Front half of a hand-tilted camera housing on a toy drone, 200,000 a year. Datum: middle of the tilt axis; x along it, the camera looks toward −y, z up, mm. The rear half joins at y = 0.
- Camera: 5.5 deep behind the shoulder of its lens, 4.6 round for the first 2.7 and 6 square behind that. The lens barrel is 3.5 across and stands 0.5 ahead of the shoulder. The camera's rear must end at about y = 0.
- Pivots: fixed pins 2.1 across, from x = ±6.7 outward, each with a rubber ring 2 inside and 1 thick at x = ±8.1, to be squeezed by 0.2. Fixed cheeks stand at x = ±8.75.
- Looking straight down, the housing must stop against a fixed face 5.2 behind the axis, 2.6 to 5.35 below it.
- Rear half: two 1.4 screws at x = ±4.8 reach y = −2.8. Two lips 7 wide enter by 0.8, their outer faces at z = ±4.34.
- A silver frame, 16.9 × 7.6 outside and 14.8 × 5.5 inside, is glued on at y = −6.2.

Splitting the housing through the tilt axis lets it close over fixed pins, and lets the mould draw straight along the lens. It is ABS with 1.05 mm walls, 17.2 × 11.2 mm at the split and 16.9 × 7.6 mm at the face, so it passes between the cheeks with 0.15 mm to spare on each side.

The lens shoulder seats at y = −5.57, which puts the camera's rear 0.07 mm ahead of the split. Two screw bosses also flank the camera, 3.05 mm either side of centre. Rounded bosses 3.1 mm high would not hold it square: their flats would be only 1.5 mm high and the draft opens the gap to 0.08 mm a side, so the camera could roll by about 5° round its lens. Each boss therefore has a rib along its camera side, 0.9 mm thick and 5 mm high with sharp corners, which keeps the roll under 2°.

Half-round seats at each end take the pins with 0.1 mm of play. The ring pockets are 1.85 mm in radius and press each ring by 0.2 mm. A small tab underneath, 5.2 mm from the axis, meets the fixed face when the camera looks straight down.

A raised panel, 14.6 × 5.3 mm, centres the silver frame and leaves a land round it for the glue.

CAD program (FreeCAD, mm):

```python
"""Camera front."""

from math import cos, radians, sin, tan

import FreeCAD as App
import Part
from FreeCAD import Vector

WALL = 1.05
PILOT_D = 1.1
BARREL_X = 8.6
SNOUT = [(0, 17.2, 11.2, 0.9), (2, 17.1, 10.6, 1.4), (4, 17, 9.4, 1.9), (6.2, 16.9, 7.6, 2.2)]  # distance from the axis, width, height, corner
FACE, LENS_HOLE = 7.2, 3.7
BEZEL_T = 1.05
TRUNNION_D = 2.1
HOUSING_SCREW_X = 4.8
RING, RING_X, RING_SQUEEZE = (2, 1), 8.1, 0.2  # O-ring 2 x 1 on each trunnion gives the friction
SADDLE = (6.5, 7.9, 2.85)  # x, x and half height of the block that seats trunnion and ring
BRIDGE_Y = 5.2
SENSOR = 6


def outline(points, y):
    """A closed wire through (x, z) in the upright plane at y."""
    corners = [Vector(x, y, z) for x, z in points]
    return Part.makePolygon(corners + corners[:1])


def rounded(width, height, corner, y):
    """A rounded rectangle in the upright plane at y."""
    x, z = width / 2 - corner, height / 2 - corner
    arcs = []
    for cx, cz, start in ((x, z, 0), (-x, z, 90), (-x, -z, 180), (x, -z, 270)):
        arcs.append(Part.Arc(*[
            Vector(cx + corner * cos(radians(a)), y, cz + corner * sin(radians(a)))
            for a in (start, start + 45, start + 90)
        ]))
    edges = []
    for arc, following in zip(arcs, arcs[1:] + arcs[:1]):
        edges.append(arc.toShape())
        edges.append(Part.LineSegment(arc.EndPoint, following.StartPoint).toShape())
    return Part.Wire(edges)


def tapered(a, b):
    """A block between two upright rectangles (x0, x1, half height, y)."""
    wires = [
        outline([(x0, -half), (x1, -half), (x1, half), (x0, half)], y)
        for x0, x1, half, y in (a, b)
    ]
    return Part.makeLoft(wires, True, True)


def taper_pin(d, y0, y1, angle=0.6, x=0):
    """A post, or the core pin of a hole: d across at y0 and thinner toward y1."""
    length = abs(y1 - y0)
    direction = Vector(0, 1 if y1 > y0 else -1, 0)
    return Part.makeCone(d / 2, d / 2 - length * tan(radians(angle)), length, Vector(x, y0, 0), direction)


def both_sides(shape):
    return [shape, shape.mirror(Vector(0, 0, 0), Vector(1, 0, 0))]


def snout(wall=0):
    wires = [
        rounded(width - 2 * wall, height - 2.2 * wall, max(corner - wall, 0.3), -ahead)
        for ahead, width, height, corner in SNOUT
    ]
    body = Part.makeLoft(wires, True, False)
    if wall:
        body = body.cut(Part.makeBox(20, 1.2 * wall, 12, Vector(-10, -SNOUT[-1][0] - 0.6 * wall, -6)))
    return body


def trunnion_seats():
    bore, pocket, step = TRUNNION_D / 2 + 0.1, TRUNNION_D / 2 + RING[1] - RING_SQUEEZE, RING_X - RING[1] / 2 - 0.1
    return [
        Part.makeCylinder(r, 3, Vector(side * x, 0, 0), Vector(side, 0, 0))
        for side in (-1, 1)
        for r, x in ((bore, SADDLE[0]), (pocket, step))
    ]


def saddles(depth):
    """They rise from depth to the split, along y."""
    x0, x1, half = SADDLE
    return both_sides(tapered((x0, x1, half, 0), (x0 - 0.07, x1 + 0.07, half + 0.07, depth)))


def bosses(depth):
    """Screw bosses, which also flank the camera."""
    wires = []
    for y, by in ((depth, 0), (0, abs(depth) * tan(radians(0.6)))):
        x0, x1, x2 = SENSOR / 2 + 0.05 + by, SENSOR / 2 + 0.95 - by, BARREL_X - 0.45 - by
        boss = 3.1 / 2 - by
        rib = 5 / 2 - by  # a taller rib, flush with the boss, keeps the camera from rolling
        wires.append(outline([
            (x0, -rib), (x1, -rib), (x1, -boss), (x2, -boss),
            (x2, boss), (x1, boss), (x1, rib), (x0, rib),
        ], y))
    return both_sides(Part.makeLoft(wires, True, True))


def face_plan(by=0):
    ahead, width, height, corner = SNOUT[-1]
    return Part.Face(rounded(width - 2 * by, height - 2 * by, corner - by, -ahead))


LENS_SEAT = -SNOUT[-1][0] + 0.6 * WALL

panel = face_plan(BEZEL_T + 0.1).extrude(Vector(0, -(FACE - 0.3 - SNOUT[-1][0]), 0))  # the dark panel, round which the bezel sits
bridge = Part.makeBox(6, 3.6, 0.6, Vector(-3, -3.6, -BRIDGE_Y))  # meets the fixed face behind the axis when looking straight down

front = snout().fuse([panel, bridge]).removeSplitter()
front = front.cut(snout(WALL))
front = front.fuse(saddles(LENS_SEAT - 0.1) + bosses(LENS_SEAT - 0.3)).removeSplitter()

pilots = [taper_pin(PILOT_D + 0.04, 0, -4, x=side * HOUSING_SCREW_X) for side in (-1, 1)]
lens_hole = taper_pin(LENS_HOLE + 0.1, -FACE, LENS_SEAT + 0.1, 2)
front = front.cut(pilots + trunnion_seats() + [lens_hole]).removeSplitter()

result = front
Part.show(result)
```
